Two of these cranks, one on each side, raise the rear of a mower's cutting deck. From the pivot's axis, with y rearward and z up, the deck hangs on an M8 bolt at (180, 0) and a tie rod pulls at (-90, 98) through a 10 mm pin in a fork with a 10 mm slot. The pivot is a 12 mm pin in a plain bush, 14 mm outside. In the raised position, a track motor of 50 mm radius lies above the arm with its axis at (120, 70); from there the crank swings 70.6 degrees down. A bump puts 200 N on the deck end. It works in wet grass, and 1,600 are made a year.

The bump turns the crank with 200 x 0.18 = 36 N m, and all forces lie nearly in one plane. A flat plate is enough: 8 mm S235, laser-cut. It enters the fork's 10 mm slot with 1 mm each side and gives six turns of M8 thread at the deck end, so no nut is needed there.

The hub is 36 mm across. Through its 14 mm bush seat the bending stress is about 22 MPa. The seat is reamed, because a laser-cut hole is too rough to hold a pressed bush.

A straight arm would pass less than 5 mm below the motor. I bow it down by 12 mm at y 120, which leaves almost 16 mm for dirt and welding scatter. As the crank swings down, this gap grows, while the limb to the tie rod comes within about 10 mm of the motor. The tie rod's eye has a 10.2 mm hole.

The part in FreeCAD (millimetres):

```python
"""Rear crank. Its arm is bowed to pass under the track motor."""

import math

import FreeCAD as App
import Part
from FreeCAD import Vector

ARM = 180
ARM_BOW = (120, -12)
TIE_EYE = (-90, 98)
CRANK_T = 8
BUSH_D = 14
TIE_PIN_D = 10
PIN_PLAY = 0.2


def polar(r, angle, centre=(0, 0)):
    return Vector(0, centre[0] + r * math.cos(math.radians(angle)), centre[1] + r * math.sin(math.radians(angle)))


def band_edges(circles):
    """The arcs and straights of a band laid clockwise round circles (u, v, radius)."""
    normals = [math.degrees(math.atan2(b[1] - a[1], b[0] - a[0]) + math.acos((a[2] - b[2]) / math.dist(a[:2], b[:2]))) for a, b in zip(circles, circles[1:] + circles[:1])]
    edges = []
    for c, nxt, come, go in zip(circles, circles[1:] + circles[:1], normals[-1:] + normals[:-1], normals):
        edges.append(Part.Arc(*(polar(c[2], a, c) for a in (come, come - (come - go) % 360 / 2, go))).toShape())
        edges.append(Part.LineSegment(polar(c[2], go, c), polar(nxt[2], go, nxt)).toShape())
    return edges


def round_circles(circles):
    """The face inside such a band."""
    return Part.Face(Part.Wire(band_edges(circles)))


HUB_EYE, ARM_EYE = (0, 0, 18), (ARM, 0, 14)
limbs = [[HUB_EYE, (*ARM_BOW, 15)], [(*ARM_BOW, 15), ARM_EYE], [HUB_EYE, (*TIE_EYE, 12)]]

solids = []
for circles in limbs:
    face = round_circles(circles).translated(Vector(-CRANK_T / 2, 0, 0))
    solids.append(face.extrude(Vector(CRANK_T, 0, 0)))
part = solids[0].multiFuse(solids[1:]).removeSplitter()

for at, d in (((0, 0), BUSH_D), ((ARM, 0), 8), (TIE_EYE, TIE_PIN_D + PIN_PLAY)):  # the arm's hole is tapped M8
    part = part.cut(Part.makeCylinder(d / 2, CRANK_T + 2, Vector(-CRANK_T / 2 - 1, *at), Vector(1, 0, 0)))

result = part
Part.show(result)
```
